Each charging cable leaves the column high up on one side, through an M32 gland that points down and outward, 30 degrees off plumb. Design the recessed seat for that gland. The same part should fit left and right.

Sizes are outward from the cabinet's middle and up from the ground. The gland's seat is centred 333 out and 1,764 up. The side panel's inner face is 355 out; an opening 60 wide may be cut in it anywhere between 1,650 and 1,800 up. Separate cheeks will close the pocket's two sides, 60 apart. Panel and cheeks are 2 mm stainless 304.

Gland and locknut are both 36 across flats, or 41.6 across the corners. The gland has 10 mm of thread and the nut takes 4. The cable is 21 mm thick, and half of it hangs here, about 60 N.

Rain must not collect in the pocket, and the joint has to hold IP54. 2,000 a year, please.

A gland seals only on a flat face square to its axis, so the seat is tilted 30 degrees from level and faces down and outward. Rain can't stand on it.

A single right-angle bend adds the pocket's rear wall, which runs parallel to the gland. That wall slopes 60 degrees from level and drains outward. Both legs end at the side panel's inner face, 1,669.9 and 1,776.7 up, where they are welded.

The part is 2 mm stainless 304, laser cut and folded, like the panel and cheeks. Of the gland's 10 mm thread, 2 pass through the sheet and 8 remain for the 4 mm nut.

The hole is 32.3 mm, 28 from the fold. The gland's corners reach 20.8, so 7.2 mm stay free beside the wall. Across the 60 mm width there are 9.2 on each side.

With the hole in the middle of the width, the part fits the other side when turned half round.

The part in FreeCAD (millimetres):

```python
"""Exit pocket."""

from math import cos, radians, sin, sqrt, tan
import FreeCAD as App
import Part
from FreeCAD import Vector

HALF = 357
SKIN = 2
EXIT_X = 333
EXIT_Z = 1764
EXIT_TILT = 30
EXIT_WIDE, EXIT_SEAT = 60, 28
GLAND_PLAY = 0.3


def front(x, z):
    """A point of the section, on the front side of the pocket."""
    return Vector(x, -EXIT_WIDE / 2, z)


EXIT_KNEE = front(EXIT_X - EXIT_SEAT * cos(radians(EXIT_TILT)), EXIT_Z - EXIT_SEAT * sin(radians(EXIT_TILT)))
EXIT_LINE = [front(HALF - SKIN, EXIT_KNEE.z - (HALF - SKIN - EXIT_KNEE.x) / tan(radians(EXIT_TILT))), EXIT_KNEE,
             front(HALF - SKIN, EXIT_Z + (HALF - SKIN - EXIT_X) * tan(radians(EXIT_TILT)))]

# The two legs meet at a right angle; both directions run away from the knee
down = Vector(sin(radians(EXIT_TILT)), 0, -cos(radians(EXIT_TILT)))
up = Vector(cos(radians(EXIT_TILT)), 0, sin(radians(EXIT_TILT)))

# Section of the bent sheet; the inside radius is one thickness
low, knee, high = EXIT_LINE
center = knee + (down + up) * SKIN
to_knee = (down + up) * (-1 / sqrt(2))
near = [low, center - up * SKIN, center - down * SKIN, high]
far = [low - up * SKIN, center - up * (2 * SKIN), center - down * (2 * SKIN), high - down * SKIN]
section = Part.Wire([
    Part.LineSegment(near[0], near[1]).toShape(),
    Part.Arc(near[1], center + to_knee * SKIN, near[2]).toShape(),
    Part.LineSegment(near[2], near[3]).toShape(),
    Part.LineSegment(near[3], far[3]).toShape(),
    Part.LineSegment(far[3], far[2]).toShape(),
    Part.Arc(far[2], center + to_knee * (2 * SKIN), far[1]).toShape(),
    Part.LineSegment(far[1], far[0]).toShape(),
    Part.LineSegment(far[0], near[0]).toShape(),
])
pocket = Part.Face(section).extrude(Vector(0, EXIT_WIDE, 0))

# gland hole M32
gland = Part.makeCylinder((32 + GLAND_PLAY) / 2, 3 * SKIN, Vector(EXIT_X, 0, EXIT_Z) + down * SKIN, down * -1)
pocket = pocket.cut(gland)

result = pocket
Part.show(result)
```
